- Needed: 100,000 a year, for a small quadcopter.
- It roofs the tunnel into which the battery slides from the tail, and carries the flight board above it.
- Datum: x 0 on the centreline, y to the tail, z up from the ground; mm.
- Four posts of the lower shell, tops at z 20.3, at (±15.9, −2) and (±15.9, 51), with pilots for 1.4 mm screws.
- Battery: 28 wide, top at z 20, front end at y −3 when home. Its latch has a catch, 12 wide, that rises from z 20 at y 61.5 to z 21.1 at y 64.5.
- Flight board: 25 × 64 × 1, underside at z 24.3, with 1.6 mm holes at (±9.6, −2.5) and (±9.6, 48). A plug 12 wide hangs from it at y −7 to −3, and its contact blades reach on to y 1.6; board and plug are lowered in from above, after the deck.
- The battery is pushed in by hand, often at a slight angle. Nothing may scratch or snag it.

The posts put the underside at z 20.3, which leaves 0.3 mm over the battery. A flat 1 mm ABS plate does the job, moulded with its bosses in one half of the tool.

- **Lead-in:** the last 3 mm at the tail turn up by 0.9 mm, so a tilted battery is guided under the edge.
- **Notches:** one at the front clears the board's plug, and one at the rear clears the latch's catch.
- **Board:** four bosses, 3 mm high, lift it to z 24.3. A 5 mm screw through the 1 mm board ends level with the deck's underside, with nothing to spare: a board 0.1 mm thin, or a screw as much too long, puts its point out of the open pilot, where it can scratch the battery. The board's screws must change to 4 mm before this is made; they end 1 mm above the underside and still have the boss's 3 mm to hold in.
- **Fixing:** the four ears are open forks, which tolerate a small error in width between the posts.
- **Weight:** fifteen 6 mm holes lighten the middle.

The part in CadQuery (millimetres):

```python
"""Battery deck. Roofs the battery's tunnel and carries the flight board"""

import math
import cadquery as cq

THIN = 1.0
RIB_DRAFT = 0.6
SMALL = dict(pilot=1.15, hole=1.6, boss=3.2)  # tapping screws
BATTERY_W = 28
BATTERY_Y = (-3, 76)
CATCH_W, CATCH_Y, CATCH_H, CATCH_RAMP = 12, 65.1, 1.1, 20
CONTACT_FLANGE = (12, 1)
DECK_Z, DECK_Y, DECK_FLARE, DECK_POSTS = 20.3, (-6, 64.3), (3, 0.9), [(x, y) for y in (-2, 51) for x in (15.9, -15.9)]
FLIGHT_AT = (0, 19, 24.3)
FLIGHT_HOLES = [(x, y) for y in (-21.5, 29) for x in (9.6, -9.6)]


def tan(degrees):
    return math.tan(math.radians(degrees))


def stud(at, d, z0, z1, draft=RIB_DRAFT):
    """A round boss or core pin, d across at z0, drafted toward z1."""
    h = abs(z1 - z0)
    cone = cq.Solid.makeCone(d / 2, d / 2 - h * tan(draft), h, cq.Vector(*at, z0), cq.Vector(0, 0, z1 - z0))
    return cq.Workplane(obj=cone)


def deck_flare(z, half):
    (run, rise), y = DECK_FLARE, DECK_Y[1]
    return cq.Workplane("YZ").polyline([(y - run, z), (y, z), (y, z + rise)]).close().extrude(half, both=True)


def catch_toe():
    return CATCH_Y - 0.6 - CATCH_H / tan(CATCH_RAMP)


top, half = DECK_Z + THIN, BATTERY_W / 2 + 0.3
bosses = [(FLIGHT_AT[0] + x, FLIGHT_AT[1] + y) for x, y in FLIGHT_HOLES]

deck = (
    cq.Workplane("XY", origin=(0, 0, DECK_Z))
    .moveTo(0, sum(DECK_Y) / 2)
    .rect(2 * half, DECK_Y[1] - DECK_Y[0])
    .extrude(THIN)
    .pushPoints([(0, y) for _, y in DECK_POSTS[::2]])
    .slot2D(2 * DECK_POSTS[0][0] + SMALL["boss"], 4.4)
    .extrude(THIN)
    .pushPoints([(x + math.copysign(1.5, x), y) for x, y in DECK_POSTS])  # the ears are forks
    .slot2D(3 + SMALL["hole"], SMALL["hole"])
    .cutBlind(THIN)
    .center(0, 23)
    .rarray(8.6, 8.6, 3, 5)
    .circle(3)
    .cutBlind(THIN)
)

deck = deck.union(deck_flare(top, half))  # the rear edge turns up, to lead the battery in
deck = deck.cut(deck_flare(DECK_Z, half + 1))

plug, catch = CONTACT_FLANGE[0] / 2 + 0.3, CATCH_W / 2 + 0.5  # notches for these two
for x, (y0, y1) in ((plug, (DECK_Y[0], BATTERY_Y[0] + 5)), (catch, (catch_toe() - 0.3, DECK_Y[1]))):
    notch = cq.Workplane("XY", origin=(0, y0, DECK_Z)).box(
        2 * x, y1 - y0, FLIGHT_AT[2] - DECK_Z, centered=(True, False, False)
    )
    deck = deck.cut(notch)

for at in bosses:
    deck = deck.union(stud(at, SMALL["boss"], top, FLIGHT_AT[2]))
    deck = deck.cut(stud(at, SMALL["pilot"], FLIGHT_AT[2], DECK_Z))

result = deck
```
